A robot's swivel axis may turn 180° each way before it meets its mechanical stop. A dog on the turret therefore has to push something that slides, and this is that piece. Heights and lengths count from the middle of its guide rod.
- Rod: 24.8 mm, lying tangentially, 186 mm from the swivel axis, in a pocket 53 wide and 238 long with its floor 22 below.
- Dog: 30 mm round, on a 196 mm radius, its lower end 24 above the rod's axis. The turret's face is at 41.
- Keep clear of screw heads that pass within 171 mm of the swivel axis, 26 above the rod.
- At each end a crush sleeve, 35 mm across, is pressed in 4 deep and stands out 68. It meets the pocket's end.
- The dog's centre must stop about 3 mm past the middle, either way.
- 26 kN from the drive; 90 kN once, in a runaway.

The lengths follow from the stopping point. Half the pocket, less the sleeve, the dog's radius and 3 mm, leaves 33 mm for half the body plus half of whatever the dog strikes. I split that into a body 44 mm long and a horn 22 mm long, which gives 29 mm of travel each way.

The body, 45 wide and 42 high, tops out at 21 and so passes under the screw heads. The horn rises 18 mm more, to 2 mm below the turret. It is shifted outward, 177 to 208 mm from the swivel axis, clear of the heads and in the dog's path.

At 90 kN the horn's root bends with 90,000 × 10.5 / 2,500 = 378 MPa. That settles the material: 42CrMo4, bought as tempered flat bar, then sawn, milled and bored.  A reamed 25 mm bore runs on the rod, and each end has a 35 mm seat for its sleeve.

The model, in build123d:

```python
"""Stop slider."""

import math
from collections import namedtuple
from build123d import *

LEAD_IN, RECESS_R = 0.5, 8.5
RAMP = (1.5, 2.6)  # across and along: the 30 degree lead-in of whatever a seal or a spline is pushed over
PITCH = {3: 0.5, 4: 0.7, 5: 0.8, 6: 1, 8: 1.25, 10: 1.5, 12: 1.75, 16: 2, 20: 2.5}
DRILL_POINT = 140
FRONT = (1, 0, 0)
REAR = (-1, 0, 0)
LEFT = (0, 1, 0)
UP = (0, 0, 1)
Cut = namedtuple("Cut", "name kind d depth way spots")  # a machined feature that opens toward way at each spot
SLIDER_L = 44
SLIDER_W = 45
SLIDER_H = 42
HORN_L, HORN_W, HORN_H = 22, 31, 18
ROD_HOLE = 25
CRUSH_D = 35
CRUSH_SUNK = 4


def frame(at, way, across=None):
    """The plane at a point whose z looks along way."""
    return Plane(at, x_dir=across or (UP if abs(way[0] * way[1]) > 1e-6 else LEFT if way[0] else FRONT), z_dir=way)


def polar(radius, angle, centre=(0, 0)):
    return centre[0] + radius * math.cos(math.radians(angle)), centre[1] + radius * math.sin(math.radians(angle))


def corners(width, height):
    return [(i * width / 2, j * height / 2) for i, j in ((1, 1), (-1, 1), (-1, -1), (1, -1))]


def shifted(point, way, distance):
    return tuple(p + w * distance for p, w in zip(point, way))


def wrap(circles, grow=0):
    """The face inside a band drawn anticlockwise round circles (x, y, radius)."""
    circles = [(x, y, r + grow) for x, y, r in circles]
    pairs = list(zip(circles, circles[1:] + circles[:1]))
    normals = [math.degrees(math.atan2(b[1] - a[1], b[0] - a[0]) - math.acos((a[2] - b[2]) / math.dist(a[:2], b[:2]))) for a, b in pairs]
    edges = []
    for k, (a, b) in enumerate(pairs):
        sweep = (normals[k] - normals[k - 1]) % 360
        edges.append(Edge.make_three_point_arc(*(polar(a[2], normals[k - 1] + sweep * f, a) for f in (0, 0.5, 1))))
        edges.append(Edge.make_line(polar(a[2], normals[k], a), polar(b[2], normals[k], b)))
    return Face(Wire(edges))


def outline(points):
    """The face inside corners (x, y) or (x, y, radius)."""
    face = Face(Wire.make_polygon([p[:2] for p in points]))
    for x, y, radius in (p for p in points if len(p) == 3):
        face = face.fillet_2d(radius, [face.vertices().sort_by_distance((x, y, 0))[0]])
    return face


def oblong(width, height, radius, at=(0, 0)):
    return wrap([(at[0] + x, at[1] + y, radius) for x, y in corners(width - 2 * radius, height - 2 * radius)])


def disc(d, at=(0, 0)):
    return Face(Wire.make_circle(d / 2, Plane((*at, 0))))


def spin(points, plane=Plane.XY, mode=Mode.ADD):
    """Revolves corners (radius, height[, fillet]) about the plane's z."""
    return revolve(plane * (Plane.XZ * outline(points)), Axis(plane.origin, plane.z_dir), mode=mode)


def prism(face, start, end, plane=Plane.XY, mode=Mode.ADD):
    return extrude(plane.offset(start) * face, end - start, dir=plane.z_dir, mode=mode)


def tap_drill(size):
    return round(size - PITCH[size] + 0.01, 1)


def ream_drill(size):
    return round(size - (0.1 if size < 5 else 0.2 if size <= 13 else 0.5), 1)


def drilled_depth(cut):
    """How deep the drill's full diameter goes under a tap or a reamer."""
    return cut.depth + (3 * PITCH[cut.d] if cut.kind == "tap" else 1 if cut.kind == "ream" else 0)


def cutter(cut):
    """What one feature takes away, with its mouth on z = 0."""
    with BuildPart() as tool:
        if cut.kind == "face":  # an open face, depth being the stock on it
            prism(outline(corners(*cut.d)) if isinstance(cut.d, tuple) else disc(cut.d), 0, cut.depth)
        elif cut.kind == "spotface":  # a round face sunk between walls
            prism(disc(cut.d), 0, cut.depth)
        elif cut.kind == "backface":  # behind a flange, for its screw heads
            prism(disc(cut.d + 60) - disc(cut.d), -cut.depth, 0)
        elif cut.kind == "spigot":  # what stands round it goes
            spin([(cut.d / 2 - LEAD_IN, 0), (cut.d / 2, -LEAD_IN), (cut.d / 2, -cut.depth), (cut.d / 2 + 30, -cut.depth), (cut.d / 2 + 30, 0)])
        elif cut.kind in ("slot", "dowel slot"):
            half = (cut.d[0] - cut.d[1]) / 2
            ends = [(half, 0), (-half, 0)] if half > 0 else [(0, half), (0, -half)]
            prism(wrap([(*end, min(cut.d) / 2) for end in ends]), -cut.depth, 0)
        elif cut.kind == "recess":
            prism(oblong(*cut.d, RECESS_R), -cut.depth, 0)
        elif cut.kind in ("seat", "mouth"):  # H7, with a lead-in; mouth: the far end of a seat that goes through
            spin([(0, 0), (cut.d / 2 + LEAD_IN, 0), (cut.d / 2, -LEAD_IN), (cut.d / 2, -cut.depth), (0, -cut.depth)])
        elif cut.kind == "gland":  # a seat that an O-ring is pushed into
            spin([(0, 0), (cut.d / 2 + RAMP[0], 0), (cut.d / 2, -RAMP[1]), (cut.d / 2, -cut.depth), (0, -cut.depth)])
        else:
            prism(disc(cut.d), -cut.depth, 0)
        if cut.kind in ("drill", "tap", "ream"):
            r = {"drill": cut.d, "ream": ream_drill(cut.d)}.get(cut.kind, 0) / 2 or tap_drill(cut.d) / 2
            floor = -drilled_depth(cut)
            spin([(0, 0), (r, 0), (r, floor), (0, floor - r / math.tan(math.radians(DRILL_POINT / 2)))])
    return tool.part


def machine(cuts):
    """Takes a list of machined features off the piece in hand."""
    for cut in cuts:
        tool = cutter(cut)
        add([frame(spot, cut.way).location * tool for spot in cut.spots], mode=Mode.SUBTRACT, clean=False)


SLIDER_CUTS = [*(Cut("sleeve seat", "seat", CRUSH_D, CRUSH_SUNK, way, [shifted((0, 0, 0), way, SLIDER_L / 2)]) for way in (FRONT, REAR)),
               Cut("bore", "ream", ROD_HOLE, SLIDER_L - CRUSH_SUNK - 2, FRONT, [(SLIDER_L / 2 - CRUSH_SUNK, 0, 0)])]


def slider_blank():
    with BuildPart() as blank:
        prism(outline(corners(SLIDER_L, SLIDER_W)), -SLIDER_H / 2, SLIDER_H / 2 + HORN_H)
    return blank.part


def horn_outline():
    """It stands on the outer side, clear of the reducer's screws."""
    return oblong(HORN_L, HORN_W, 2, (0, (HORN_W - SLIDER_W) / 2 + 0.5))


with BuildPart() as slider:
    add(slider_blank())
    prism(outline(corners(SLIDER_L, SLIDER_W)) - horn_outline(), SLIDER_H / 2, SLIDER_H / 2 + HORN_H, mode=Mode.SUBTRACT)
    machine(SLIDER_CUTS)

result = slider.part
```
